A pusher plate that shoves full cases sideways off a conveyor stands on two upright rods, and this part joins the rods to the sliding table of an air cylinder. Taking the middle of the table as datum, the table is 51 mm wide and 100 mm long in the direction of travel, with two M6 threads, 14 mm deep, 20 mm before and behind the middle. The rods are 14 mm thick, have an M8 thread in their lower ends, and stand 50.8 mm to the left and right, because a roller lies between them. The cylinder pushes with up to 147 N, and the case may resist as high as 325 mm above the table. Everything moves in a trough 156 mm wide inside. Forty are built each year.

The worst push gives 147 N x 0.325 m = 48 N m, which tries to tip the joint off the table. A flat bar of 6061, 130 x 60 x 12 mm, spans both rods and leaves 13 mm to each trough wall.

Its 60 mm depth sets the load on the M6 screws. The bar tips about its edge, 50 mm from the far screw and 10 mm from the near one, so the far one sees 48,000 x 50 / (50² + 10²) = 920 N, which an M6 carries easily.

Each arm is twisted by half the moment. At the 9 mm rod hole, with 51 mm of width left, that is about 12 MPa.

The bar is sawn from stock width and drilled with four plain holes: two of 6.6 mm for the table, and two of 9 mm through which the rods are screwed from below. Nothing needs milling.

The part in build123d (millimetres):

```python
"""Transfer yoke."""

from build123d import *

UP = (0, 0, 1)
RIGHT = (1, 0, 0)
BACK = (0, 1, 0)
CLEAR = {3: 3.4, 4: 4.5, 5: 5.5, 6: 6.6, 8: 9, 16: 17}  # ISO 273 holes
PLATE = 12
POST_PITCH = 40
ROLLER_PITCH = 101.6  # eight links of ISO 606 08B
TRANSFER_YOKE = (130, 60)
HOLES = []  # the machined holes of the pieces built so far, for their programs


def at(spot, z=UP, x=None):
    """A place with its z axis along z."""
    return Plane(spot, x_dir=x or (BACK if abs(tuple(z)[0]) > 0.9 else RIGHT if abs(tuple(z)[0]) < 1e-6 else UP), z_dir=z).location


def about(size, middle=0):
    return middle - size / 2, middle + size / 2


def span(ends):
    return ends[1] - ends[0]


def middle(ends):
    return (ends[0] + ends[1]) / 2


def block(xs, ys, zs, mode=Mode.ADD):
    with Locations((middle(xs), middle(ys), middle(zs))):
        Box(abs(span(xs)), abs(span(ys)), abs(span(zs)), mode=mode)


def outline(points, radius=0):
    """A polygon; with a radius, its inside corners are rounded for the cutter."""
    if sum(a[0] * b[1] - a[1] * b[0] for a, b in zip(points, [*points[1:], points[0]])) < 0:
        points = points[::-1]
    with BuildSketch() as sketch:
        Polygon(*points, align=None)
        for a, b, c in zip([points[-1], *points], points, [*points[1:], points[0]]):
            if radius and (Vector(b) - Vector(a)).cross(Vector(c) - Vector(b)).Z < 0:
                fillet(sketch.vertices().sort_by_distance((*b, 0))[0], radius)
    return sketch.sketch


def spun(points, mode=Mode.ADD):
    """Revolves (diameter, z) points about z."""
    revolve(Plane.XZ * outline([(d / 2, z) for d, z in points]), Axis.Z, mode=mode)


def machined(kind, d, spots, depth, out, shape, **more):
    """Cuts a hole of (diameter, depth) shape into a face that looks along out."""
    with BuildPart(mode=Mode.PRIVATE) as cutter:
        spun([(0, 0), *[(across, -down) for across, down in shape]])
    with Locations(*[at(spot, out) for spot in spots]):
        add(cutter.part, mode=Mode.SUBTRACT)
    HOLES.extend(dict(kind=kind, d=d, at=tuple(spot), out=tuple(out), depth=depth, **more) for spot in spots)


def drill(d, spots, depth, out=UP, kind="drill"):
    machined(kind, d, spots, depth, out, [(d, 0), (d, depth), (0, depth)], through=True)


def post_screws(z, centre=(0, 0)):
    return [(centre[0], y, z) for y in about(POST_PITCH, centre[1])]


with BuildPart() as bar:
    block(about(TRANSFER_YOKE[0]), about(TRANSFER_YOKE[1]), (0, PLATE))
    drill(CLEAR[6], post_screws(PLATE), PLATE)
    drill(CLEAR[8], [(x, 0, PLATE) for x in about(ROLLER_PITCH)], PLATE)

result = bar.part
```
